The spiral casing of a slurry pump collects the flow from a 180 mm impeller, 180 m³/h at up to 3.5 bar, with sharp grit. Datum is the impeller's axis at the casing's mid-height. A bearing housing with a 184 mm spigot closes the top at +58 mm, with six M8 screws on a 208 mm circle, the first at 27° from +x. A flat suction seat closes the bottom at −58 mm, with four M8 screws on 172 × 116 mm; a wear plate just under 184 mm across stands inside. The outlet faces up at x −98, y −150, also at +58 mm, and takes a flange for 4 inch hose with two M8 screws 134 mm apart, in line at −45° to x. Lifting arms pass at x ±169. Sixty a year.

A growing spiral with a side outlet is a shape for casting. Grey iron flows well and machines easily, and one wooden pattern with one core suits 60 a year. Sharp grit is far harder than the iron and does wear it, so the casing is a wearing part.

The outside grows from 133 to 153 mm radius, with 8 mm walls. Pressure needs little of that: 0.35 × 145 / 8 = 6 MPa. The rest is for grit. The passage's edges are rounded to 33 mm, which keeps corners from wearing first.

Top and bottom pads are 234 mm across, with 2° of draft from the parting at mid-height. The outlet's face lies level with the top pad, so one milling set-up does both. A 184 mm bore runs straight through, and aligns the housing with the wear plate.

The M8 threads are blind, 15 mm deep on top and 13 below, in flat-bottomed holes only 2 mm deeper. A thread that broke through would leak slurry, and wear would open it further. Behind the housing's holes as little as 58 − 17 − 37 = 4 mm of iron is left to the passage, and behind the seat's 6 mm. The iron is thinnest there, but grit wears the outer wall and the tongue fastest, and they have 8 mm. So the casing must be changed before the passage's roof has worn by 4 mm, or its floor, outer wall or tongue by 6 mm; the 2 mm then left of the outer wall still bear the pressure, at 0.35 × 145 / 2 = 25 MPa.

The part in build123d (millimetres):

```python
"""Volute."""

import math
from functools import cache
from build123d import *

SIDES = (1, -1)  # the two halves of the outlet's flange
BORE_LEAD = 1  # lead-in chamfer of bores, spigots and shaft ends
CORE = {3: 2.5, 5: 4.2, 6: 5, 8: 6.8, 10: 8.5, 12: 10.2, 16: 14}  # tap drills of metric coarse threads
VOLUTE_R1, VOLUTE_R2, VOLUTE_OFFSET, VOLUTE_H, VOLUTE_EDGE_R, VOLUTE_T = 133, 153, 11, 45, 41, 8
VOLUTE_FACE, VOLUTE_PAD_D, VOLUTE_BORE, VOLUTE_CIRCLE, VOLUTE_BLEND, DRAFT = 58, 234, 184, 208, 5, 2
OUTLET_AT = (-98, -150)
OUTLET_D = 102
OUTLET_BORE = 90
OUTLET_BOLTS = 134
OUTLET_LUG_R = 13
OUTLET_TURN = -45
SEAT_BOLTS = (172, 116)
PUMP_THREAD_L = 15
SEAT_THREAD_L, VOLUTE_RUNOUT = 13, 2  # the threads in the volute's suction face; the core hole under each of its threads


def polar(radius, angle):
    return Vector(radius * math.cos(math.radians(angle)), radius * math.sin(math.radians(angle)))


def grid(dx, dy):
    return [(i * dx / 2, j * dy / 2) for i in (-1, 1) for j in (-1, 1)]


FLIP = Rot(180, 0, 0)
BOTTOM = (Align.CENTER, Align.CENTER, Align.MIN)
TOP = (Align.CENTER, Align.CENTER, Align.MAX)
OUTLET_HOLES = [Vector(OUTLET_AT) + polar(s * OUTLET_BOLTS / 2, OUTLET_TURN) for s in SIDES]
FOOT_HOLES = [polar(VOLUTE_CIRCLE / 2, 27 + 60 * k) for k in range(6)]


def volute_body(inset):
    """The spiral casing and its discharge lobe: the outside, or with an inset the room within."""
    (x, y), big, small = OUTLET_AT, VOLUTE_R2 - inset, VOLUTE_R1 - inset
    lobe, centre = big + x, VOLUTE_OFFSET + VOLUTE_R1 - VOLUTE_R2
    with BuildPart() as body:
        with BuildSketch(Plane.XY.offset(inset - VOLUTE_H)) as plan:
            tongue = (x + lobe, VOLUTE_OFFSET - math.sqrt(small**2 - (x + lobe) ** 2))
            with BuildLine():
                ThreePointArc(tongue, (small, VOLUTE_OFFSET), (0, VOLUTE_OFFSET + small))
                CenterArc((0, centre), big, 90, 90)
                Line((-big, centre), (-big, y))
                CenterArc((x, y), lobe, 180, 180)
                Line((x + lobe, y), tongue)
            make_face()
            fillet(plan.vertices().sort_by_distance(tongue)[0], 10 + inset)
        extrude(amount=2 * (VOLUTE_H - inset), dir=(0, 0, 1))
        fillet(body.edges().group_by(Axis.Z)[0] + body.edges().group_by(Axis.Z)[-1], VOLUTE_EDGE_R - inset)
    return body.part


def boss(diameter, height):
    """A round cast boss that stands on the parting, with its draft; the diameter is that at the volute's machined face."""
    slope = math.tan(math.radians(DRAFT))
    with BuildPart() as cone:
        Cone(diameter / 2 + VOLUTE_FACE * slope, diameter / 2 - (height - VOLUTE_FACE) * slope, height, align=BOTTOM)
    return cone.part


def outlet_oval(radius, nose):
    """A two-bolt flange: flanks that touch the round middle and both noses."""
    angle = math.degrees(math.acos((radius - nose) / (OUTLET_BOLTS / 2)))
    heel, toe = polar(radius, angle), Vector(OUTLET_BOLTS / 2, 0) + polar(nose, angle)
    with BuildSketch() as oval:
        with BuildLine():
            for s in SIDES:
                Line((s * heel.X, -s * heel.Y), (s * toe.X, -s * toe.Y))
                ThreePointArc((s * toe.X, -s * toe.Y), (s * (OUTLET_BOLTS / 2 + nose), 0), toe * s)
                Line(toe * s, heel * s)
                ThreePointArc(heel * s, (0, s * radius), (-s * heel.X, s * heel.Y))
        make_face()
    return oval.sketch


@cache
def volute_outside(stock=0):
    with BuildPart() as outside:
        add(volute_body(0))
        with Locations(Pos(), FLIP):
            add(boss(VOLUTE_PAD_D, VOLUTE_FACE + stock))
        fillet(outside.edges().filter_by(lambda e: all(abs(math.hypot(p.X, p.Y) - VOLUTE_PAD_D / 2 - 1) < 1.3 and 5 < abs(p.Z) < VOLUTE_H + 1 for p in e.positions([0, 0.3, 0.5, 1]))), VOLUTE_BLEND)
        with BuildSketch(Location(OUTLET_AT, OUTLET_TURN)):
            add(outlet_oval(OUTLET_D / 2 + 3, OUTLET_LUG_R + 3))
        extrude(amount=VOLUTE_FACE + stock, taper=DRAFT)
    return outside.part


def volute_room(beyond=1):
    """The cored passage, with the outlet's throat rising past the machined face."""
    with BuildPart() as room:
        add(volute_body(VOLUTE_T))
        with Locations(OUTLET_AT):
            add(boss(OUTLET_BORE - 4, VOLUTE_FACE + beyond))
    return room.part


def volute_tap(depth):
    """An M8 thread at each location, in a short flat-bottomed hole that leaves a wall to the slurry."""
    Hole(8 / 2, depth)
    Hole(CORE[8] / 2, depth + VOLUTE_RUNOUT)


with BuildPart() as volute:
    add(volute_outside())
    add(volute_room(), mode=Mode.SUBTRACT)
    Hole(VOLUTE_BORE / 2)
    with Locations((0, 0, VOLUTE_FACE)):
        Cone(VOLUTE_BORE / 2, VOLUTE_BORE / 2 + BORE_LEAD, BORE_LEAD, align=TOP, mode=Mode.SUBTRACT)
        with Locations(*FOOT_HOLES, *OUTLET_HOLES):
            volute_tap(PUMP_THREAD_L)
    with Locations(*[Pos(x, y, -VOLUTE_FACE) * FLIP for x, y in grid(*SEAT_BOLTS)]):
        volute_tap(SEAT_THREAD_L)

result = volute.part
```
